Design the wall that lines one leg of a busbar elbow on the inside of its turn. From the crossing of the legs' centre lines, the conductor pack's face is 12 mm off centre and 51 mm high, and the leg ends at 225 mm. The nearest conductor turns the corner with an inside radius of 5 mm over a thin film that must not be cut. An identical wall on the other leg meets this one on the 45° diagonal. Covers close the housing on planes 55 mm apart, and hanger rods occupy the space beyond 43 mm off centre. The wall takes heat from the pack and, in a short circuit, 3.8 kN of thrust spread along its length. Yearly need: 4,000.

The awkward place is the point of the corner, where a sharp edge would press into the film. I round the point to 6 mm against the conductor's 5 mm, so the metal stands about 0.4 mm clear on the diagonal while the straight part still lies flat on the pack.

The rest is a 6063-T6 extrusion: a channel with a smooth 4 mm web, 3 mm flanges for the covers and shallow cooling ribs between them. One end is sawn at 45° for welding to its twin; the other is square, with its back edge rounded to 1.5 mm. The two inside corners between web and flanges have a 2 mm radius, since sharp ones would be bad for the die and for the path of the thrust; the ribs and the rivets leave room for it.

The back is 213 mm long, so the thrust is 18 N per mm and bends the web to about 42 MPa. Each flange takes two self-piercing rivets, four in all at 950 N. The first stands at 70 mm, well clear of the mitre, which cuts the flange away near the corner; the second is at 172 mm.

CAD program (CadQuery, mm):

```python
"""Inner rail."""

import math

import cadquery as cq

LEG = 225  # from the crossing of the legs' centre lines to the end of the leg
WALL = 3  # cover web and rail flanges
EDGE_R = 0.5  # corners of the extrusions
POLES = ["L1", "L2", "L3", "N"]  # from the outside of the turn inward
BAR_W = 50
BAR_T = 5
BAR_BEND_R = 8  # of the neutral, the nearest conductor, at the middle of its thickness
SLEEVE_T = 0.5  # four layers of film
PACK_PITCH = BAR_T + 2 * SLEEVE_T
PACK_T, PACK_H = len(POLES) * PACK_PITCH, BAR_W + 2 * SLEEVE_T
EDGE_GAP = 2
RAIL_H = PACK_H + 2 * EDGE_GAP
RAIL_WEB = 4  # takes the bars' thrust in a fault
RAIL_BACK, RAIL_FACE, RAIL_EDGE = PACK_T / 2, PACK_T / 2 + RAIL_WEB, 42  # from the centre line
RAIL_ROOT_R = 2  # between web and flanges, for the die and the thrust
RIBS, RIB_PITCH, RIB_R = 18, 2.2, 0.7
NOSE_R = BAR_BEND_R - PACK_PITCH / 2 + 1  # the inner rail's corner stands clear of the neutral's bend
MOUTH_R = 1.5  # the rails' ends are rounded where the sleeves leave them
SLOT_X = 172
RIVET_D = 5.3
RIVET_HEAD = 7.8
RIVET_Y = 27.5
RIVET_FLARE, RIVET_DEPTH = 6.5, 7  # as set
DRAG_D, DRAG_END_D, DRAG_H = 10, 6, 2  # the cover's metal, which the rivet drags into the flange
BUTTON_D, BUTTON_H = 9.5, 2  # the flange's own metal, pressed into the riveter's die
INNER_RIVETS = (70, SLOT_X)


def dragged():
    """What a rivet draws down from the cover's underside."""
    return (
        cq.Workplane("XZ")
        .polyline([(0, 0), (DRAG_D / 2, 0), (DRAG_END_D / 2, -DRAG_H), (0, -DRAG_H)])
        .close()
        .revolve(360, (0, 0), (0, 1))
    )


def rail_channel(start):
    """A channel with a smooth back for the pack and cooling ribs between its flanges."""
    outside = RAIL_H / 2
    inside = outside - WALL
    channel = (
        cq.Workplane("YZ", origin=(start, 0, 0))
        .moveTo(RAIL_BACK + EDGE_R, -outside)
        .lineTo(RAIL_EDGE - EDGE_R, -outside)
        .tangentArcPoint((EDGE_R, EDGE_R))
        .lineTo(RAIL_EDGE, -inside - EDGE_R)
        .tangentArcPoint((-EDGE_R, EDGE_R))
        .lineTo(RAIL_FACE + RAIL_ROOT_R, -inside)
        .tangentArcPoint((-RAIL_ROOT_R, RAIL_ROOT_R))
        .lineTo(RAIL_FACE, inside - RAIL_ROOT_R)
        .tangentArcPoint((RAIL_ROOT_R, RAIL_ROOT_R))
        .lineTo(RAIL_EDGE - EDGE_R, inside)
        .tangentArcPoint((EDGE_R, EDGE_R))
        .lineTo(RAIL_EDGE, outside - EDGE_R)
        .tangentArcPoint((-EDGE_R, EDGE_R))
        .lineTo(RAIL_BACK + EDGE_R, outside)
        .tangentArcPoint((-EDGE_R, -EDGE_R))
        .lineTo(RAIL_BACK, -outside + EDGE_R)
        .tangentArcPoint((EDGE_R, -EDGE_R))
        .close()
        .extrude(LEG - start)
    )
    ribs = (
        cq.Workplane("YZ", origin=(start, 0, 0))
        .center(RAIL_FACE, 0)
        .rarray(1, RIB_PITCH, 1, RIBS)
        .circle(RIB_R)
        .extrude(LEG - start)
    )
    return channel.union(ribs)


def square_corner(x, radius, way):
    """What rounding takes off a rail's back at x; way points into the rail."""
    mid = radius * (1 - math.sqrt(0.5))
    return (
        cq.Workplane("XY")
        .moveTo(x, RAIL_BACK)
        .lineTo(x + way * radius, RAIL_BACK)
        .threePointArc((x + way * mid, RAIL_BACK + mid), (x, RAIL_BACK + radius))
        .close()
        .extrude(RAIL_H, both=True)
    )


def inner_rail_blank():
    """Mitred, with the point rounded so that it can't cut the sleeve."""
    beyond_mitre = (
        cq.Workplane("XY")
        .polyline([(0, 0), (LEG, LEG), (0, LEG)])
        .close()
        .extrude(RAIL_H, both=True)
    )
    return (
        rail_channel(RAIL_BACK)
        .cut(square_corner(LEG, MOUTH_R, -1))
        .cut(beyond_mitre)
        .cut(square_corner(RAIL_BACK, NOSE_R, 1))
    )


def make_rivet():
    """As set: flush in the cover and flared in the rail's flange. It is drawn solid with the slug that it holds"""
    return (
        cq.Workplane("XZ")
        .polyline([
            (0, 0),
            (RIVET_HEAD / 2, 0),
            (RIVET_D / 2, -(RIVET_HEAD - RIVET_D) / 2),
            (RIVET_D / 2, -WALL - DRAG_H),
            (RIVET_FLARE / 2, -RIVET_DEPTH),
            (0, -RIVET_DEPTH),
        ])
        .close()
        .revolve(360, (0, 0), (0, 1))
    )


def place(tool, x, turn):
    """Moves a tool from the origin to a station on the upper (0) or lower (180) flange."""
    return (
        tool.translate((0, 0, RAIL_H / 2))
        .rotate((0, 0, 0), (1, 0, 0), turn)
        .translate((x, RIVET_Y, 0))
    )


button = (
    cq.Workplane("XY")
    .circle(BUTTON_D / 2)
    .extrude(-BUTTON_H)
    .faces("<Z")
    .edges()
    .fillet(BUTTON_H / 2)
    .translate((0, 0, -WALL))
)
drag = dragged()
rivet = make_rivet().translate((0, 0, WALL))

leg = inner_rail_blank()
for x in INNER_RIVETS:
    for turn in (0, 180):
        leg = (
            leg.union(place(button, x, turn))
            .cut(place(drag, x, turn))
            .cut(place(rivet, x, turn))
        )

result = leg
```
